- Raises a satellite antenna above a drone's canopy, for a clear view of the sky and distance from the power leads.
- Heights are from the axis of the arm that carries it. The canopy's crown is at 78 mm; the antenna's underside should be at least 45 mm above that.
- Foot: a socket with a 6.1 mm bore, its floor at 46 mm and its rim at 64 mm.
- Antenna: 60 mm across, 14 mm high, 45 g, with a 6.1 mm socket reaching 10 mm below its underside. Its lead runs outside the mast.
- Whole machine, antenna included: no higher than 245 mm.
- Load: a careless hand, 50 N sideways at the antenna.
- Outdoors; 120 a year.

The antenna weighs almost nothing, so the careless hand sizes this piece. With the antenna's underside at 132 mm, its middle is 75 mm above the foot's rim, and 50 N makes 3.75 N m there. A 6 × 1 mm tube has a section modulus of 17 mm³, which gives 220 MPa. 7075-T6 takes that without a bend; a soft aluminium tube would not.

It is sawn to 86 mm and anodised, with no holes or threads. Both ends are glued, 18 mm deep in the foot and 10 mm in the antenna, and the 0.1 mm of play in the sockets leaves room for the adhesive. The antenna clears the crown by 54 mm and tops out at 146 mm.

The part in FreeCAD (millimetres):

```python
"""Antenna mast, along z from its lower end, which stands 46 mm above the arm's axis."""

import FreeCAD as App
import Part
from FreeCAD import Vector

MAST_D = 6
MAST_L = 98
MAST_FOOT_L = 30
MAST_SUNK = 18


def sawn_tube(d, wall, length):
    outside = Part.makeCylinder(d / 2, length)
    bore = Part.makeCylinder(d / 2 - wall, length + 2, Vector(0, 0, -1))
    return outside.cut(bore)


result = sawn_tube(MAST_D, 1, MAST_L - MAST_FOOT_L + MAST_SUNK)
Part.show(result)
```
